This part joins a light upright mast to the frame of a greenhouse sprayer and carries two valves. 300 a year.

Datum: the mast's axis, at the level on which the valves rest. The mast is a 13 mm tube, held by two M4 U-bolts 42 and 81 mm below the datum, legs 17 mm apart. The valves lie level, pointing to the rear, 31 mm to each side. Each is held by an M4 U-bolt 41.5 mm behind the datum, legs 27.1 mm apart.

The frame offers a level flange, its top 2 mm below the datum, with two M6 screws 87 mm behind and 17 mm to each side. A separate strut ties the lower mast U-bolt back to the frame, against fore-and-aft forces. Frame tubes leave 80 mm free to each side.

Plants snag the mast: 25 N in any direction, 640 mm above the datum. Pesticide drips on everything here.

One 4 mm sheet of 304 stainless does both jobs: an upright web for the mast and a shelf, folded back from its top, for valves and frame screws. Uncoated stainless stands the drips.

Fore and aft, shelf and strut hold the web 81 mm apart. The 25 N knock bends it most at the upper U-bolt, with 9.3 N m. The web is 44 mm wide, and its two bolt holes there leave 35 mm. In 2 mm sheet it would see about 400 MPa and yield. In 4 mm it sees about 100 MPa, under half of its yield, and can stay flat.

The shelf is 104 mm wide, to take the valves' outer U-bolt legs, and ends 120 mm behind the mast. A sideways knock twists it with up to 16 N m, and strains it most at the 44 mm neck where it joins the web. 304 yields in shear at about 120 MPa. In 2 mm sheet the neck would see 273 MPa and stay bent. Wings folded back from a 2 mm web would stiffen the web, but leave only 32 mm for the neck: 375 MPa, three times too much. The 4 mm sheet brings the neck down to about 70 MPa, and the shelf's full width to about 30 MPa. This case still has to be tested.

The thick sheet asks something of the neighbours' designers. The frame's flange has to lie 4 mm below the datum instead of 2, and the strut gets 2 mm shorter. The flange's screws go from M6 x 12 to M6 x 16, and the legs of all four U-bolts get 2 mm longer, so that their lock nuts still grip.

CAD program (CadQuery, mm):

```python
"""Mast holder. The web's front face is y = 0 and the mast rests against it, so the mast's axis is at y = -6.5; +y is to the rear. The shelf, whose top is z = 0, carries the two valves."""

import math
import cadquery as cq

SHEET = 4  # in 2 mm, the shelf's neck would yield when a plant pulls the mast sideways
CLEAR = {3: 3.4, 4: 4.5, 5: 5.5, 6: 6.6, 8: 9, 10: 11}  # clearance holes, ISO 273
SHELF_Z, SHELF_X, SHELF_END, SHELF_SCREW = 810, 52, -305, (17, -338)
HOLDER_X, HOLDER_Z, MAST_BOLT_Z = 22, 718, (729, 768)
MAST_D = 13
MAST_Y = -425
VALVE_L = 44
VALVE_AF = 20
MANIFOLD_X = 31
MANIFOLD_Y = -422


def cos(degrees):
    return math.cos(math.radians(degrees))


SECTION_VALVE_Y = MANIFOLD_Y + VALVE_L / 2
VALVE_BOLT_Y = SECTION_VALVE_Y + VALVE_L / 2 - 5.5
VALVE_BOLT_R = VALVE_AF / 2 / cos(30)

low, front = HOLDER_Z - SHELF_Z, MAST_Y + MAST_D / 2 + 2 * SHEET
bend = 2 * SHEET  # outer radius
neck = bend + 2

shelf = (
    cq.Workplane("XY", origin=(0, neck, -SHEET))
    .box(2 * SHELF_X, SHELF_END - front - 2, SHEET, centered=(True, False, False))
    .edges("|Z")
    .fillet(5)
)

holder = (
    # the web, the bend and the neck
    cq.Workplane("YZ")
    .moveTo(0, low)
    .lineTo(0, -bend)
    .radiusArc((bend, 0), bend)
    .lineTo(neck, 0)
    .lineTo(neck, -SHEET)
    .lineTo(bend, -SHEET)
    .radiusArc((SHEET, -bend), -(bend - SHEET))
    .lineTo(SHEET, low)
    .close()
    .extrude(HOLDER_X, both=True)
    .union(shelf)
    # mast bolts
    .copyWorkplane(cq.Workplane("XZ"))
    .pushPoints([(side * (MAST_D + 4) / 2, z - SHELF_Z) for side in (-1, 1) for z in MAST_BOLT_Z])
    .circle(CLEAR[4] / 2)
    .cutBlind(-SHEET)
    # shelf screws
    .copyWorkplane(cq.Workplane("XY", origin=(0, bend, 0)))
    .pushPoints([(side * SHELF_SCREW[0], SHELF_SCREW[1] - front) for side in (-1, 1)])
    .circle(CLEAR[6] / 2)
    .cutBlind(-SHEET)
    # valve bolts
    .copyWorkplane(cq.Workplane("XY", origin=(0, bend, 0)))
    .pushPoints(
        [
            (side * MANIFOLD_X + k * (VALVE_BOLT_R + 2), VALVE_BOLT_Y - front)
            for side in (-1, 1)
            for k in (-1, 1)
        ]
    )
    .circle(CLEAR[4] / 2)
    .cutBlind(-SHEET)
)

result = holder
```
